A blind-mate coolant plug needs a sliding valve member that shuts its mouth flush and drip-free, and lets 6 l/min through once a stem has pushed it back 10.4 mm. From the plug's tip at z = 0 the bore is 7.2 for 3.4 mm, widens by a cone to 8.5, and steps to 9.5 at z = 8, where the member must stop when shut; a spring of 7.6 outside diameter presses on its rear end at z = 18 with 13 N shut and 26 N open, and a fixed rim at z = 29 limits its travel. The coolant is water-glycol at 6.9 bar, and 40,000 are needed a year.

One stepped piston, turned from 316 stainless, seals, guides and passes the flow. Its head is 7.06 across and its skirt 9.36, each with 0.14 of play. The step between them at z = 8 lands on the bore's step, which leaves the front flush.

A groove with a 5.6 floor, from z = 1.2 to 2.6, holds a 5.5 x 1 O-ring, squeezed 20% in the mouth.

When the piston is back, coolant passes round the head, in through four 3.5 mm windows at z = 6 and out through the hollow rear. The windows total 38 mm², more than the 24 mm² of the 5.5 bore behind them, which widens to 6.2 in the skirt. Two cross drillings make all four.

The webs between the windows are the weakest section, about 3.8 mm² in all. Even if 26 N of spring and 28 N of coolant acted on them together, they would see only 14 MPa. The 10 mm skirt keeps the piston straight, and its end seats the spring.

The model, in OpenSCAD:

```openscad
// Poppet. Shuts the mouth flush; pushed in by the socket's stem, it lets the coolant round its head and through its skirt.

$fn = 96;
eps = 0.01;

MOUTH_D = 7.2;
THROAT_Z = 8;
VALVE_BORE = 9.5;
POPPET_L = 18;
VALVE_PLAY = 0.14;
POPPET_GROOVE = [5.6, 1.2, 2.6];
POPPET_BORE = [5.5, 4];
POPPET_HOLES = [3.5, 6];
PASSAGE_D = 6.2;

HEAD_R = (MOUTH_D - VALVE_PLAY) / 2;
SKIRT_R = (VALVE_BORE - VALVE_PLAY) / 2;
POPPET_PROFILE = [
    [HEAD_R - 0.3, 0],
    [HEAD_R, 0.3],
    [HEAD_R, THROAT_Z],
    [SKIRT_R, THROAT_Z],
    [SKIRT_R, POPPET_L]
];

// A solid of revolution about z, from [radius, z].
module turned(profile) {
    rotate_extrude() polygon(profile);
}

module ring(outer, inner, z0, z1) {
    translate([0, 0, z0])
        linear_extrude(z1 - z0)
            difference() {
                circle(d = outer);
                circle(d = inner);
            }
}

// A blind hole from z0 to z1, and the drill's point beyond.
module drilled(d, z0, z1) {
    turned([[0, z0], [d / 2, z0], [d / 2, z1], [0, z1 + sign(z1 - z0) * 0.3 * d]]);
}

module poppet() {
    difference() {
        turned(concat([[0, 0]], POPPET_PROFILE, [[0, POPPET_L]]));
        ring(MOUTH_D, POPPET_GROOVE[0], POPPET_GROOVE[1], POPPET_GROOVE[2]);
        drilled(POPPET_BORE[0], POPPET_L + eps, POPPET_BORE[1]);
        drilled(PASSAGE_D, POPPET_L + eps, THROAT_Z + 1);
        for (a = [0, 90])
            translate([0, 0, POPPET_HOLES[1]])
                rotate([90, 0, a])
                    cylinder(d = POPPET_HOLES[0], h = 2 * MOUTH_D, center = true);
    }
}

poppet();
```
